A bench robot arm needs the hollow link between its shoulder and elbow joints. Distances run along the link from the shoulder axis.

- Shoulder socket: bore 75, mouth at 59.8, floor at 49.8. Ten M4 screws enter radially at 54.8, evenly spaced. The floor has a 2.1 mm hole, 3.5 deep, at radius 34.5, midway between two screws, for a 2 x 6 mm dowel that is pressed into the link.
- Elbow socket: bore 66, mouth at 191.65, floor at 199.65. Eight M3 screws at 195.65; the same dowel hole at radius 30.5, midway between two screws, on the opposite side from the first.
- Rubber rings, 86.4 and 75.4 outside, cover the sockets and need a face to press against at each mouth.
- Four wires pass through; both seams must be splash-tight. The screws have sealant under their heads.
- A slipping brake bends the link with up to 72 N m.
- Under 29 N at 575 mm from the shoulder axis, the link may add 0.1 mm of sag there.
- 1,500 a year.

Stiffness settles this link, not strength. At 66 mm outside with a 3 mm wall, 6061-T6 adds about 0.04 mm of sag at the load, and 72 N m gives only 8 MPa (72,000 x 33 / 295,000). Steel would weigh three times as much for stiffness that isn't needed.

I turn it from thick tube, because both ends must be larger than the middle. They flare to collars of 85.6 and 74.6 mm, which stop on the socket mouths and back the rubber rings.

The spigots are 0.04 mm under their sockets. They are 9.8 and 7.8 mm long, 0.2 mm less than the sockets are deep, which allows 0.1 mm of error in each depth and length. At the full 10 and 8 mm a spigot could meet the floor before its collar meets the mouth. Their walls of 6 and 5 mm give the M4 and M3 screws about one and a half diameters of thread. A groove 1.3 wide and 0.8 deep, between the screws and each mouth, takes an O-ring of 1 mm cord.

The bore steps down from 63 to 60 to 56 mm, so it can all be bored from the shoulder end.

The model, in build123d:

```python
"""Upper tube."""

import math
from build123d import *

SHOULDER_OFFSET = 119.8
UPPER_ARM = 243.65
RATIO, EFFICIENCY = 101, 0.6  # flexspline held, ring gear driven; with the drag of the seals
BACK_EMF = 35  # volts of each motor at its joint's full speed
LEAD_IN = 0.5
FIT = 0.04  # comes off every spigot
PRESS = 0.02
WALL = 2.5
SEAM_GAP = 0.3  # between a housing and the link that it turns
FLOOR_GAP = 0.2  # between a spigot's end and the socket's floor, so that the collar lands first
BAND_T = 2  # thickness of the rubber rings
SPIGOT_GROOVE_W, SPIGOT_GROOVE_H, SPIGOT_LAND = 1.3, 0.8, 0.7  # for a cord of 1
DOWEL_D, DOWEL_L = 2, 6  # clocks each spigot
SEAL_W = 4
SHAFT_D = 15
BEARING_W = 5
TUBE_GRIP = 4.5
HUB_LIP = 1
END_PLATE_T = 7.5
WAVE_H = 0.9
CLUTCH_D = 24
FRICTION = 0.2


def joint_size(**sizes):
    """A joint's own frame: z runs from the output to the lid, x to the side port, and the two axes meet in the origin."""
    s = type("JointSize", (), sizes)
    s.r = s.d / 2
    s.rated = min(round(s.motor_nm * RATIO * EFFICIENCY, 1), s.gear_mean)
    s.motor_k = BACK_EMF / math.radians(s.speed * RATIO)
    s.amps = round(s.peak / (RATIO * EFFICIENCY * s.motor_k), 1)
    s.spring_n = round(1000 * s.slip_nm / (RATIO * FRICTION * (SHAFT_D + CLUTCH_D) / 2) / s.clutch_count)
    s.port_d = s.d - 0.4
    s.neck = s.d + 0.4 - 2 * BAND_T  # under the rings, which stand 0.4 proud of the collars
    s.spigot_end = -s.out - s.band / 2
    s.front = -s.out + s.band / 2 + SEAM_GAP
    s.web_z = s.front - 0.7
    s.ring_z = s.web_z + s.web
    s.hub_floor = s.ring_z - BEARING_W - WAVE_H
    s.tube_z = s.hub_floor - TUBE_GRIP
    s.hub_z = s.tube_z - HUB_LIP
    s.groove_d, s.groove_z = s.socket - 2 * SPIGOT_GROOVE_H, s.front - SEAM_GAP - SPIGOT_LAND - SPIGOT_GROOVE_W
    s.spigot_o_ring = s.socket - 2
    s.race_z = s.ring_z + s.ring_w
    s.brim_z = s.race_z + s.race_w
    s.wall_z = s.brim_z + s.brim
    s.seal_od = s.gear_od + 1
    s.journal = s.seal_od - 2 * SEAL_W
    s.floor_z = s.seat_z - s.motor_l - 2
    s.stack_z = s.seat_z - 1 - (s.motor_l + s.stack) / 2
    s.back = s.seat_z + END_PLATE_T
    s.plate_d = s.d - 2 * WALL - 1
    s.post_r = s.r - 7
    s.rim_low = s.rim - s.r * math.tan(math.radians(s.tilt))
    s.collar_d = s.d - 8
    s.lane_x = s.r - 5  # where the wires rise past the board
    s.lead_x = (s.gap_d + s.motor_d) / 4
    s.dowel_r = (s.socket + s.recess) / 4
    s.bridge_at = (s.r - 21, 4)
    s.plugs = {  # kind, x, y, angle
        "port power": ("Power plug", s.r - 13, -9, 90),
        "port bus": ("Signal plug", 2.5, s.r - 7.5, 0),
        "motor": ("Motor plug", s.r - 13, 6.5, 90),
        "centre power": ("Power plug", 0.5, 10.5 - s.r, 0),
        "centre bus": ("Signal plug", -11, 11 - s.r, 0),
        "encoder": ("Encoder plug", -19.5, -13.5, 0),
        "brake": ("Brake plug", 3.5, 16, 90),
    }
    return s


SIZE_2 = joint_size(  # base and shoulder
    name="size 2", d=86, out=65, port=SHOULDER_OFFSET - 65, band=10, top=56, rim=33, tilt=16, crown=9,
    socket=75, recess=63, seam_m=4, seam_l=10, seam_n=10, web=7, seat_z=11.5,
    gear=17, pitch_d=43.2, gear_od=80, gear_pcd=73, race=62, race_w=18, brim=3, ring_od=63, ring_w=6.5, ring_pcd=53,
    gear_m=3, gear_n=12, gear_screw=25, flange_screw=20, brim_o_ring=65, flange_o_ring=46,
    motor_d=60, stack=18, motor_l=27, gap_d=43, air=0.6, rotor_bore=33, slots=18, motor_nm=0.8,
    gear_mean=51, gear_peak=70, gear_stop=143, slip_nm=65, clutch_count=4,
    peak=56, speed=180,
)
SIZE_1 = joint_size(  # elbow
    name="size 1", d=75, out=48, port=48, band=8, top=57, rim=23, tilt=23, crown=10,
    socket=66, recess=56, seam_m=3, seam_l=8, seam_n=8, web=5, seat_z=11.5,
    gear=14, pitch_d=35.6, gear_od=69, gear_pcd=62, race=52, race_w=13, brim=2.5, ring_od=53, ring_w=6, ring_pcd=45,
    gear_m=3, gear_n=8, gear_screw=20, flange_screw=20, brim_o_ring=54, flange_o_ring=38,
    motor_d=50, stack=14, motor_l=22, gap_d=35, air=0.6, rotor_bore=26, slots=18, motor_nm=0.42,
    gear_mean=14, gear_peak=36, gear_stop=70, slip_nm=32, clutch_count=2,
    peak=28, speed=180,
)
UPPER_TUBE_D, UPPER_TUBE_WALL = 66, 3
COLLAR_H = 3.5
DOWN = (Align.CENTER, Align.CENTER, Align.MAX)
SIDEWAYS = Plane((0, 0, 0), x_dir=(0, 0, 1), z_dir=(1, 0, 0)).location  # z along the side port
OVER = Rot(180, 0, 0)


def half_section(*corners):
    """A sketch to revolve about z. A corner is (diameter, z), (diameter, z, chamfer) or (diameter, z, 0, radius)."""
    with BuildSketch(Plane.XZ) as sketch:
        with BuildLine():
            Polyline([(c[0] / 2, c[1]) for c in corners], close=True)
        make_face()
        for d, z, *edge in corners:
            if edge:
                corner = sketch.vertices().sort_by_distance((d / 2, z, 0))[0]
                if edge[0]:
                    chamfer(corner, edge[0])
                else:
                    fillet(corner, edge[1])
    return sketch.sketch


def ring_section(bore, outside, z0, z1):
    return half_section((bore, z0), (outside, z0), (outside, z1), (bore, z1))


def hole(d, depth):
    Cylinder(d / 2, depth, align=DOWN, mode=Mode.SUBTRACT)


def circle_of(d, count, z=0, start=0):
    return [Rot(0, 0, start + 360 * k / count) * Pos(d / 2, 0, z) for k in range(count)]


def seam_screws(s, seam):
    """On the neck, z outward."""
    return [seam * at * SIDEWAYS for at in circle_of(s.neck, s.seam_n, 0, 90 + 180 / s.seam_n)]


def seam_dowel(s, seam):
    """On the socket's floor."""
    return seam * Pos(0, s.dowel_r, -s.band / 2)


def spigot_holes(s, seam):
    with Locations(*seam_screws(s, seam)):
        hole(s.seam_m, (s.neck - s.recess) / 2 + 1)
    with Locations(seam_dowel(s, seam) * OVER):
        hole(DOWEL_D - PRESS, DOWEL_L / 2 + 0.6)


UPPER_TUBE_SEAMS = [(SIZE_2, Pos(0, 0, SIZE_2.port)), (SIZE_1, Pos(0, 0, UPPER_ARM - SIZE_1.port) * OVER)]


def tube_end(s, seam, d):
    """Spigot, collar and flare, from the tube's end inward."""
    z, way = seam.position.Z, Plane(seam).z_dir.Z
    end, collar = z - way * (s.band / 2 - FLOOR_GAP), z + way * s.band / 2
    flare = collar + way * (COLLAR_H + 0.55 * (s.port_d - d))
    return [(s.recess, end, LEAD_IN), (s.socket - FIT, end, LEAD_IN), (s.socket - FIT, collar), (s.port_d, collar), (s.port_d, collar + way * COLLAR_H, 0, 3), (d, flare, 0, 7)]


def tube_groove(s, seam):
    """The two flanks of the groove for a spigot's O-ring."""
    return sorted((seam * Pos(0, 0, s.out + s.groove_z + z)).position.Z for z in (0, SPIGOT_GROOVE_W))


near, far = (tube_end(s, seam, UPPER_TUBE_D) for s, seam in UPPER_TUBE_SEAMS)
z0, z1, bore = near[0][1], far[0][1], UPPER_TUBE_D - 2 * UPPER_TUBE_WALL
with BuildPart() as tube:
    revolve(half_section(*near, *far[::-1], (SIZE_1.recess, z1 - 28), (bore, z1 - 31), (bore, z0 + 17), (SIZE_2.recess, z0 + 14)), Axis.Z)
    for s, seam in UPPER_TUBE_SEAMS:
        revolve(ring_section(s.groove_d, s.socket, *tube_groove(s, seam)), Axis.Z, mode=Mode.SUBTRACT)
        spigot_holes(s, seam)

result = tube.part
```
